- Gas-tight box at the end of a crawler's lift; holds the camera head's roll drive. 150 a year.
- Datum: roll axis at the front face; y rearward, z up.
- Arms: M6 pivot screws, 7 deep, at (y 15, z 11.5) on faces x ±29 and (46, 27.5) on x ±21.5.
- Roll drive: slides in from the front; section 30 wide, round ends centred at z 0 and 12, 44 long; above z 10 its motor and its board run on to y 52, with three plugs at the board's rear edge.
- Front plate: x ±21.5, z -20.5 to 33.5; M2.5 at (±14, 26.5), (±17, -16.5).
- Rear cover at y 60: spigot 30 x 19 from z 10; M2.5 at x ±18.2, z 14.5 and 24.5.
- On top, z 33.5: 1.5 kg lamp, 14 mm pilot and 10 mm socket at y 14, M2.5 at (±10.5, 21); rear camera, M2.5 at x ±17, y 36.5 and 56.5, leads between.
- M5 gas valve, rear.
- Folded, it sinks into a pocket 50 wide that ends at y 54, below z -3.5.
- 1.3 bar inside; 10 m of water.

Nearly every side has a joint, so one solid box with few seals suits it best. I mill it from a 6061 block on five sides and anodise it.

The front bore follows the roll drive's section, so its walls also steady the drive. They are 6.5 mm thick at the sides and 5.5 mm below. Behind it the upper part opens to the rear, for the plugs.

The front pivots stand on 13 mm bosses out to x 29, while the rear ones thread straight into the sides. A box 58 mm wide all over wouldn't fit the pocket.

A full-length box would hit the pocket's end when folded. Behind y 47 I cut away everything below z 8.5, which leaves 7 mm to it. The gas valve goes into that step, where the wall gives it only 3 mm of thread; it needs a light hand.

On top, each joint has its O-ring groove, and a 20 x 11 mm hatch passes the rear camera's leads.

The model, in FreeCAD:

```python
"""Carrier."""

import math

import FreeCAD as App
import Part
from FreeCAD import Vector

UP = Vector(0, 0, 1)
DOWN = Vector(0, 0, -1)
FRONT = Vector(0, -1, 0)
REAR = Vector(0, 1, 0)
SIDES = (1, -1)  # left, right
LEAD_IN = 0.4
SLIP = 0.05  # the lamp socket's seat is so much larger than its insert, on the diameter and across the flat
PITCH = {1.6: 0.35, 2: 0.4, 2.5: 0.45, 3: 0.5, 4: 0.7, 5: 0.8, 6: 1, 12: 1.75}
GROOVE = {1: (1.5, 0.78), 1.5: (2, 1.15)}  # width and depth of the groove for each O-ring cord
VALVE_D = 5
RELIEF_BORE = 8.4
FRONT_PIVOT, REAR_PIVOT = (25, 7.5), (56, 23.5)
PIVOT_HEAD_D = 13
FRONT_PIVOT_X = 29
REAR_PIVOT_X = 21.5
PIVOT_THREAD, PIVOT_THREAD_L = 6, 7
CARRIER_HALF, CARRIER_L, CARRIER_STEP_Y, CARRIER_BOTTOM, CARRIER_STEP_Z, CARRIER_TOP = REAR_PIVOT_X, 60, 47, -20.5, 8.5, 33.5
CARRIER_PIVOT = (15, 11.5)
PLATE_SCREWS_AT = [(s * x, z) for s in SIDES for x, z in ((14, 26.5), (17, -16.5))]
PORT_Y = 14
PORT_SCREW = (10.5, 7)
REAR_BLOCK_L = 27
REAR_BLOCK_SCREW = (17, 10)
REAR_BLOCK_Y = CARRIER_L - REAR_BLOCK_L / 2
PORT_D = 14
PORT_DEPTH = 1.5
PORT_SOCKET_L = 4
PORT_SOCKET_SUNK = 0.3
CAVITY_R = 15
CAVITY_RISE = 12
CAVITY_L = 44
PLUG_ROOM_Z = 10
PLUG_ROOM_R = 3.2
LEAD_HATCH = (20, 11)
LEAD_HATCH_Y = 38
CARRIER_VALVE = (-8, 2)
REAR_OPENING_TOP = 29
REAR_OPENING_Y = 51
REAR_COVER_SCREW = (18.2, 5)
CONNECTOR = (10, 9.3)
CARRIER_REAR_PIVOT = tuple(c + r - f for c, r, f in zip(CARRIER_PIVOT, REAR_PIVOT, FRONT_PIVOT))


class Holes:
    """Like holes whose mouths lie at the points `at` and face `out`. Threads are drawn at their major diameter."""

    def __init__(self, name, out, at, d, depth, through=False, pitch=0, thread=0, sink=0):
        self.name = name
        self.out = out
        self.at = at
        self.d = d
        self.depth = depth
        self.through = through
        self.pitch = pitch
        self.thread = thread
        self.sink = sink  # diameter of a countersink or lead-in

    @property
    def core(self):
        return round((self.d - self.pitch) * 20) / 20 if self.pitch else self.d


def tapped(name, d, grip, out, at, through=False):
    """grip: how far the screw goes in, or the wall of a through hole."""
    pitch = PITCH[d]
    thread = grip if through else round(grip + 1.5 * pitch + 0.05, 1)
    return Holes(name, out, at, d, thread if through else round(thread + 1.5 * pitch + 0.1, 1), through, pitch, thread)


def drill(part, *groups):
    """Cuts the holes from the part."""
    for h in groups:
        blind_thread = h.pitch and not h.through
        for at in h.at:
            mouth, into = Vector(*at), h.out * -1
            part = part.cut(Part.makeCylinder(h.d / 2, h.thread if blind_thread else h.depth, mouth, into))
            if blind_thread:
                part = part.cut(Part.makeCylinder(h.core / 2, h.depth, mouth, into))
            if h.sink:
                part = part.cut(Part.makeCone(h.sink / 2, h.d / 2, (h.sink - h.d) / 2, mouth, into))
    return part


def corners(x, y):
    return [(a * x, b * y) for a in SIDES for b in SIDES]


def across(y, shape):
    """Places a shape on the plane at y, with X and Z as its axes; its normal points to the front."""
    return shape.transformed(App.Placement(Vector(0, y, 0), App.Rotation(Vector(1, 0, 0), 90)).toMatrix())


def outline(*curves):
    return Part.Face(Part.Wire([c.toShape() for c in curves]))


def line(a, b):
    return Part.LineSegment(Vector(*a), Vector(*b))


def arc(a, b, c):
    return Part.Arc(Vector(*a), Vector(*b), Vector(*c))


def panel(x0, x1, y0, y1, r):
    k = r * (1 - math.sqrt(0.5))
    return outline(
        line((x0 + r, y0, 0), (x1 - r, y0, 0)),
        arc((x1 - r, y0, 0), (x1 - k, y0 + k, 0), (x1, y0 + r, 0)),
        line((x1, y0 + r, 0), (x1, y1 - r, 0)),
        arc((x1, y1 - r, 0), (x1 - k, y1 - k, 0), (x1 - r, y1, 0)),
        line((x1 - r, y1, 0), (x0 + r, y1, 0)),
        arc((x0 + r, y1, 0), (x0 + k, y1 - k, 0), (x0, y1 - r, 0)),
        line((x0, y1 - r, 0), (x0, y0 + r, 0)),
        arc((x0, y0 + r, 0), (x0 + k, y0 + k, 0), (x0 + r, y0, 0)),
    )


def groove(cord_line, cord):
    """The groove for an O-ring whose cord lies along the outline `cord_line`, down from Z = 0."""
    width, depth = GROOVE[cord]
    return cord_line(width / 2).extrude(DOWN * depth).cut(cord_line(-width / 2).extrude(DOWN * depth))


def cavity(by=0):
    r = CAVITY_R + by
    return outline(
        line((r, 0, 0), (r, CAVITY_RISE, 0)),
        arc((r, CAVITY_RISE, 0), (0, CAVITY_RISE + r, 0), (-r, CAVITY_RISE, 0)),
        line((-r, CAVITY_RISE, 0), (-r, 0, 0)),
        arc((-r, 0, 0), (0, -r, 0), (r, 0, 0)),
    )


def rim(part, y, z0, z1):
    """The edges around an opening in the face at y, between the heights z0 and z1."""
    tol = 0.01
    return [
        e
        for e in part.Edges
        if abs(e.CenterOfMass.y - y) < tol
        and abs(e.CenterOfMass.x) < CAVITY_R + tol
        and z0 - tol < e.CenterOfMass.z < z1 + tol
    ]


PORT_SCREWS_AT, PORT_CORD_D, PORT_FLOOR = [(s * PORT_SCREW[0], PORT_SCREW[1]) for s in SIDES], 18, CARRIER_TOP - PORT_SOCKET_SUNK - PORT_SOCKET_L
REAR_COVER_SCREWS_AT = [(x, (PLUG_ROOM_Z + REAR_OPENING_TOP) / 2 + z) for x, z in corners(*REAR_COVER_SCREW)]
CARRIER_HOLES = [
    tapped("front plate screws", 2.5, 5.7, FRONT, [(x, 0, z) for x, z in PLATE_SCREWS_AT]),
    tapped("rear cover screws", 2.5, 5, REAR, [(x, CARRIER_L, z) for x, z in REAR_COVER_SCREWS_AT]),
    tapped("gas valve", VALVE_D, CARRIER_STEP_Y - CAVITY_L, REAR, [(CARRIER_VALVE[0], CARRIER_STEP_Y, CARRIER_VALVE[1])], through=True),
    tapped("port cap screws", 2.5, 5.2, UP, [(x, PORT_Y + y, CARRIER_TOP) for x, y in PORT_SCREWS_AT]),
    tapped("rear camera screws", 2.5, 3.8, UP, [(x, REAR_BLOCK_Y + y, CARRIER_TOP) for x, y in corners(*REAR_BLOCK_SCREW)]),
    Holes("lamp port", UP, [(0, PORT_Y, CARRIER_TOP)], PORT_D, PORT_DEPTH, sink=PORT_D + 2 * LEAD_IN),
    Holes("room for the lamp socket's tails", UP, [(0, PORT_Y, PORT_FLOOR)], RELIEF_BORE, 3),
    *[tapped("pivots", PIVOT_THREAD, PIVOT_THREAD_L, Vector(s, 0, 0), [(s * FRONT_PIVOT_X, *CARRIER_PIVOT), (s * CARRIER_HALF, *CARRIER_REAR_PIVOT)]) for s in SIDES],
]


def rear_block_cord(by=0):
    return panel(-14.5 - by, 14.5 + by, -10.7 - by, 10.7 + by, 4 + by)


def plug_room():
    """Behind the cavity, for the motor's tail and the carrier board's plugs."""
    r = PLUG_ROOM_R
    # centre of the right corner's fillet, and where it meets the large arc
    cz = PLUG_ROOM_Z + r
    reach = CAVITY_R - r
    cx = math.sqrt(reach**2 - (cz - CAVITY_RISE) ** 2)
    tx = cx * CAVITY_R / reach
    tz = CAVITY_RISE + (cz - CAVITY_RISE) * CAVITY_R / reach
    middle = (math.atan2(cz - CAVITY_RISE, cx) - math.pi / 2) / 2
    mx, mz = cx + r * math.cos(middle), cz + r * math.sin(middle)
    return outline(
        line((-cx, PLUG_ROOM_Z, 0), (cx, PLUG_ROOM_Z, 0)),
        arc((cx, PLUG_ROOM_Z, 0), (mx, mz, 0), (tx, tz, 0)),
        arc((tx, tz, 0), (0, CAVITY_RISE + CAVITY_R, 0), (-tx, tz, 0)),
        arc((-tx, tz, 0), (-mx, mz, 0), (-cx, PLUG_ROOM_Z, 0)),
    )


def rear_opening():
    """With the rear cover off, a finger reaches the three sockets on the carrier board's rear edge."""
    return panel(-CAVITY_R, CAVITY_R, PLUG_ROOM_Z, REAR_OPENING_TOP, PLUG_ROOM_R)


LEAD_HATCH_FLOOR = CAVITY_RISE + CAVITY_R - 5


def lead_hatch():
    """Under the rear camera's block, ahead of its heat pad, for its leads and their plug."""
    return panel(-LEAD_HATCH[0] / 2, LEAD_HATCH[0] / 2, LEAD_HATCH_Y, LEAD_HATCH_Y + LEAD_HATCH[1], 3.5)


def port_socket():
    """For a connector insert, which its flat clocks; the flat is toward +X."""
    d, over_flat = CONNECTOR
    r = (d + SLIP) / 2
    height = CARRIER_TOP - PORT_FLOOR
    seat = Part.makeCylinder(r, height, Vector(0, PORT_Y, PORT_FLOOR))
    return seat.cut(Part.makeBox(2 * r, 4 * r, height, Vector(over_flat + SLIP - r, PORT_Y - 2 * r, PORT_FLOOR)))


def front_cord(by=0):
    return cavity(2.2 + by)


def port_cord(by=0):
    return Part.Face(Part.Wire([Part.Circle(Vector(0, 0, 0), UP, PORT_CORD_D / 2 + by).toShape()]))


carrier = Part.makeBox(2 * CARRIER_HALF, CARRIER_L, CARRIER_TOP - CARRIER_BOTTOM, Vector(-CARRIER_HALF, 0, CARRIER_BOTTOM))
carrier = carrier.cut(
    Part.makeBox(2 * CARRIER_HALF, CARRIER_L - CARRIER_STEP_Y, CARRIER_STEP_Z - CARRIER_BOTTOM, Vector(-CARRIER_HALF, CARRIER_STEP_Y, CARRIER_BOTTOM))
)
carrier = carrier.fuse(
    Part.makeCylinder(PIVOT_HEAD_D / 2, 2 * FRONT_PIVOT_X, Vector(-FRONT_PIVOT_X, *CARRIER_PIVOT), Vector(1, 0, 0))
).removeSplitter()
carrier = carrier.cut(across(0, cavity()).extrude(REAR * CAVITY_L))
carrier = carrier.makeChamfer(LEAD_IN, rim(carrier, 0, -CAVITY_R, CAVITY_RISE + CAVITY_R))
carrier = carrier.cut(across(CARRIER_L, rear_opening()).extrude(FRONT * (CARRIER_L - REAR_OPENING_Y)))
carrier = carrier.makeChamfer(LEAD_IN, rim(carrier, CARRIER_L, PLUG_ROOM_Z, REAR_OPENING_TOP))
carrier = carrier.cut(across(CAVITY_L, plug_room()).extrude(REAR * (REAR_OPENING_Y - CAVITY_L)))
carrier = carrier.cut(across(0, groove(front_cord, 1)))
carrier = carrier.cut(lead_hatch().translated(UP * CARRIER_TOP).extrude(DOWN * (CARRIER_TOP - LEAD_HATCH_FLOOR)))
carrier = carrier.cut(port_socket())
carrier = carrier.cut(groove(port_cord, 1).translated(Vector(0, PORT_Y, CARRIER_TOP)))
carrier = carrier.cut(groove(rear_block_cord, 1).translated(Vector(0, REAR_BLOCK_Y, CARRIER_TOP)))
carrier = drill(carrier, *CARRIER_HOLES)

result = carrier.removeSplitter()
Part.show(result)
```
